This part closes the underside of a hollow robot arm link, where belts run, and presses a vacuum pipe into its groove. The link has a recess 2 mm deep and 66.3 wide, with round ends centred on the shoulder and on the elbow, 100 mm further along x. M2.5 threads lie at (42, -9), (64, -8), (88, 28), (88, -28) and (128, 0) from the shoulder's axis. A fixed housing 63 mm across fills the shoulder end, and the lid goes on after it. Only 3 mm separates the link from the disc it sweeps over, so nothing may stand proud. Clean-room air; 600 a year.

The lid must lie flush, so it is 2 mm thick, the recess's own depth. It is cut by laser from 6061-T6 to a width of 66 mm, with 0.15 mm of play each side.

Round the fixed housing it has a 64 mm cut-out, a 0.5 mm gap that keeps belt dust in without rubbing. Carried right round the shoulder, the rim would be only 1 mm wide at the end and would bend. So the lid stops 10 mm short of the shoulder's axis and ends in a fork, whose tips are about 2.6 mm wide.

Five holes are countersunk to 5.6 mm, so the M2.5 heads lie flush. The cone takes 1.35 mm of the thickness and leaves a short straight wall beyond it. Drilling and countersinking are done in a jig after the laser.

The part in FreeCAD (millimetres):

```python
"""Lower lid. It ends in a fork, as the shoulder housing fills the link's end."""

import math
import FreeCAD as App
import Part
from FreeCAD import Vector

CLEARANCE = {2.5: 2.9, 3: 3.4, 4: 4.5, 5: 5.5, 6: 6.6}
SUNK_HEAD = 2.24  # ISO 10642 head, in diameters
LINK = 100
LID_T = 2
LID_W = 66
SADDLE_X, SADDLE_YS = 36, (-8, 1)  # from the driven shaft to the pillar that holds the swivel pipe
SIDE_LID_SCREWS = [(88, 28), (88, -28)]
LID_FORK_X = 10
LOWER_LID_SCREWS = [*SIDE_LID_SCREWS, (42, -9), (128, 0), (LINK - SADDLE_X, SADDLE_YS[0])]
HOUSING_D = 63


def countersunk(shape, points, m, depth):
    d, mouth = CLEARANCE[m], SUNK_HEAD * m
    for x, y in points:
        shape = shape.cut(Part.makeCylinder(d / 2, depth, Vector(x, y, 0)))
        shape = shape.cut(Part.makeCone(mouth / 2, d / 2, (mouth - d) / 2, Vector(x, y, 0)))
    return shape


def lid(d, screws):
    """Closes a link from below, with a narrow gap round the fixed pulley's foot, over which it passes once the belt is on."""
    r = (d + 1) / 2
    w = LID_W / 2
    y = math.sqrt(r**2 - LID_FORK_X**2)
    upper = Part.makePolygon([Vector(LID_FORK_X, y, 0), Vector(LID_FORK_X, w, 0), Vector(LINK, w, 0)])
    end = Part.Arc(Vector(LINK, w, 0), Vector(LINK + w, 0, 0), Vector(LINK, -w, 0)).toShape()
    lower = Part.makePolygon([Vector(LINK, -w, 0), Vector(LID_FORK_X, -w, 0), Vector(LID_FORK_X, -y, 0)])
    gap = Part.Arc(Vector(LID_FORK_X, -y, 0), Vector(r, 0, 0), Vector(LID_FORK_X, y, 0)).toShape()
    outline = Part.Wire([*upper.Edges, end, *lower.Edges, gap])
    plate = Part.Face(outline).extrude(Vector(0, 0, LID_T))
    return countersunk(plate, screws, 2.5, LID_T)


result = lid(HOUSING_D, LOWER_LID_SCREWS)
Part.show(result)
```
